We need the upper half of a split clamp that holds a 40 mm thin-walled arm tube on a drone. The same piece serves under the motors and at the roots of two fixed arms.

From the tube's axis: a flat plate lies on top at 25 mm. The lower half comes up to 0.4 mm below the axis. M3 screws reach this piece at 24.5 mm either side, one from below through the lower half and one from above through the plate, on the same line. A 4 mm key, bolt or pin, comes down on the centreline into the tube. At the roots two clamps sit 37 mm apart, and the outer one is centred 7 mm from the plate's edge.

Worst load is at a root in a 2 g landing: 1.4 kN upward from the tube into the plate. A drifting landing adds 1.2 kN sideways on the key. 6,000 a year.

Two screws meet in this half on each side, so it holds the threads: one hole runs right through at ±24.5 mm and is tapped M3 from both ends, 11 mm deep from below and 9 mm from above. The screws enter at most 9.6 mm and 8 mm, and a single thread 24.6 mm long would be out of an ordinary M3 tap's reach. That needs metal, and 6061-T6 milled from bar suits 6,000 plain pieces.

The block is 58 mm wide, which leaves 3 mm of wall on each side of the thread, and 8 mm thick along the tube, which stays inside the plate's edge. The bore is a 40 mm half circle with 5 mm of metal over its crown. The split face stops 0.4 mm above the axis, so a 0.8 mm gap remains and the screws grip the tube before the halves meet.

The key passes a close 4.1 mm hole in the crown. Its 1.2 kN over 4 × 5 mm is 60 MPa. The upward load goes straight through the crown into the plate, so the screws don't carry it.

The part in FreeCAD (millimetres):

```python
"""Clamp saddle. Tapped M3 from both ends: for the cap below and the plate above."""

import math

import FreeCAD as App
import Part
from FreeCAD import Vector

M4_CLOSE = 4.1  # for bolts and pins that key a tube against turning
ARM_D = 40
GAP = 50
CLAMP_T, CLAMP_W, CLAMP_SPLIT, CLAMP_CORNER = 8, 58, 0.4, 2
CLAMP_BOLT_Y = 24.5
CLAMP_HOLES = [(0, s * CLAMP_BOLT_Y) for s in (-1, 1)]


def clamp_half():
    x = -CLAMP_T / 2
    y = CLAMP_W / 2
    top = GAP / 2
    r = ARM_D / 2
    bore_y = math.sqrt(r**2 - CLAMP_SPLIT**2)
    start = Vector(x, bore_y, CLAMP_SPLIT)
    end = Vector(x, -bore_y, CLAMP_SPLIT)
    outline = Part.makePolygon([
        start,
        Vector(x, y, CLAMP_SPLIT),
        Vector(x, y, top),
        Vector(x, -y, top),
        Vector(x, -y, CLAMP_SPLIT),
        end,
    ])
    bore = Part.Arc(end, Vector(x, 0, r), start).toShape()
    half = Part.Face(Part.Wire(outline.Edges + [bore])).extrude(Vector(CLAMP_T, 0, 0))
    corners = [
        e for e in half.Edges
        if abs(e.CenterOfMass.z - top) < 1e-4 and abs(abs(e.CenterOfMass.y) - y) < 1e-4
    ]
    return half.makeFillet(CLAMP_CORNER, corners)


part = clamp_half()
part = part.cut(Part.makeCylinder(M4_CLOSE / 2, GAP))
for x, y in CLAMP_HOLES:
    part = part.cut(Part.makeCylinder(3 / 2, GAP, Vector(x, y, -1)))

result = part
Part.show(result)
```
